Ceiling cameras track an indoor drone by five reflective spheres on thin masts.

- Sphere: 25.4 mm across, reflective from above and from all sides.
- It is glued on the end of an upright toy axle, cross-shaped and 4.8 mm across. The axle's end lies 10 mm below the sphere's centre.
- Where a sphere stands level with the propellers, their tips pass 21 mm from its axle's middle.
- Light weight matters, because the masts are slender and shake with the rotors.
- The marker must sit straight on the axle, so that its centre stays where it was measured.
- Fifty a year, for dry indoor use.

A solid nylon ball of this size would weigh about 8.6 g. With a 1.5 mm wall the shell has 2,700 mm³ and weighs about 2.7 g, so I make it hollow. Powder printing in PA12 gives a closed sphere in one piece, as long as the loose powder can get out. It leaves through a 4 mm hole at the bottom of the axle's socket.

That hole is narrower than the 4.8 mm axle, so the axle's end still stops on the ledge round it, 10 mm below the centre. The neck reaches 19 mm below the centre and guides the axle over 9 mm in a 5.1 mm bore, with room for glue. It is 7.4 mm across at its end and flares where it joins the shell.

Eight gores of retroreflective tape make the skin. Eight grooves, 0.5 mm wide and 0.2 mm deep, mark where they meet.

CAD program (CadQuery, mm):

```python
"""Marker. A hollow sphere on a neck, with shallow grooves where the gores of its reflective skin meet."""

import cadquery as cq

AXLE_SOCKET = 5.1
MARKER_D, MARKER_NECK = 25.4, 19
MARKER_WALL, MARKER_SEAT = 1.5, 10
GORES, SEAM_W, SEAM_DEPTH = 8, 0.5, 0.2

r = MARKER_D / 2
seams = (
    cq.Workplane("XY", origin=(0, 0, -10))
    .polarArray(1.5, 180 / GORES, 360, GORES)
    .rect(r, SEAM_W, centered=(False, True))
    .extrude(2 * r)
    .cut(cq.Workplane("XY").sphere(r - SEAM_DEPTH))
)
neck = (
    cq.Workplane("XZ")
    .polyline([(0, -MARKER_NECK), (3.7, -MARKER_NECK), (4, -14), (5.5, -11), (3.5, -MARKER_SEAT + 1.5), (0, -MARKER_SEAT + 1.5)])
    .close()
    .revolve(360, (0, 0, 0), (0, 1, 0))
)
seat = cq.Workplane("XY", origin=(0, 0, -MARKER_SEAT))

marker = (
    cq.Workplane("XY")
    .sphere(r)
    .cut(seams)
    .cut(cq.Workplane("XY").sphere(r - MARKER_WALL))
    .union(neck)
    .cut(seat.circle(AXLE_SOCKET / 2).extrude(-MARKER_NECK))
    .cut(seat.circle(2).extrude(2, both=True))  # lets the powder out
)

result = marker
```
